In a drone's direct-drive motor the magnets and the propeller share one rotating cap, and this part holds that cap in two ball bearings. Heights count from the lower bearing's underside. The bearings have 12 mm bores and stand at 0 to 8 and 29 to 35 mm, with a spacer between their inner rings. The cap rests on the upper inner ring; its 12 mm bore runs from 35 to 43 mm and then widens to 16.2 mm up to its top at 45 mm. The propeller's hub sits on the cap and is to be centred by a 16 mm bore with room up to 46.7 mm. A washer with a 5.5 mm hole closes the stack from below. The propeller pulls up with 205 N and tilts with up to 15 N m at 3,100 rpm. The motor is open to damp air.

Drive torque goes straight from magnets to cap to propeller, so this shaft carries only thrust and tilt. At 12 mm diameter, 15 N m makes 15,000 / 170 = 88 MPa, which is modest for 420 stainless. That steel also needs no plating on the bearing seats. All of it is round, so it is turned.

The thrust decides the head. It is 3.5 mm high and sits on the cap's step at 43 mm, so the cap lifts against solid metal and the press fit need not hold 205 N. Its top stands 1.5 mm above the cap, and its 15.96 mm diameter centres the propeller's hub.

In the cap's bore the shaft grows to 12.03 mm for a press fit. Below that it is a plain 12 mm for the bearings.

The lower end stops 0.8 mm inside the bearing. An M5 screw in its end can thus pull the washer against the inner ring, and clamp rings, spacer and cap together, before the washer meets the shaft.

The model, in CadQuery:

```python
"""Motor shaft. Here z counts from the arm's axis, so the lower bearing's underside is at z = 51."""

import cadquery as cq

PITCH = {3: 0.5, 4: 0.7, 5: 0.8}
TAP_DRILL = {3: 2.5, 4: 3.3, 5: 4.2}
FOOT_Z = 51
STATOR_Z = (66, 86)
SHAFT_D, SHAFT_HEAD_D, SHAFT_HEAD_Z = 12, 16, (94, 97.5)
SHAFT_RECESS = 0.8


def half_section(*outlines):
    """The outline to revolve about Z, from (diameter, z) corners."""
    return cq.Workplane("XZ").polyline([(d / 2, z) for outline in outlines for d, z in outline]).close()


def tap(m, depth, z):
    """A blind thread up from height z, to be cut away; the drill goes three pitches deeper."""
    plane = cq.Workplane("XY", origin=(0, 0, z))
    drill = plane.circle(TAP_DRILL[m] / 2).extrude(depth + 3 * PITCH[m])
    return plane.circle(m / 2).extrude(depth).union(drill)


SHAFT_END = FOOT_Z + SHAFT_RECESS
SHAFT_OUTSIDE = [(SHAFT_D - 1, SHAFT_END), (SHAFT_D, SHAFT_END + 0.5), (SHAFT_D, STATOR_Z[1]), (SHAFT_D + 0.03, STATOR_Z[1]), (SHAFT_D + 0.03, SHAFT_HEAD_Z[0]),
                 (SHAFT_HEAD_D - 0.04, SHAFT_HEAD_Z[0]), (SHAFT_HEAD_D - 0.04, SHAFT_HEAD_Z[1] - 0.4), (SHAFT_HEAD_D - 0.8, SHAFT_HEAD_Z[1])]
SHAFT_THREAD = 10

shaft = (
    half_section([(0, SHAFT_END)], SHAFT_OUTSIDE, [(0, SHAFT_HEAD_Z[1])])
    .revolve(360, (0, 0, 0), (0, 1, 0))
    .cut(tap(5, SHAFT_THREAD, SHAFT_END))
)

result = shaft
```
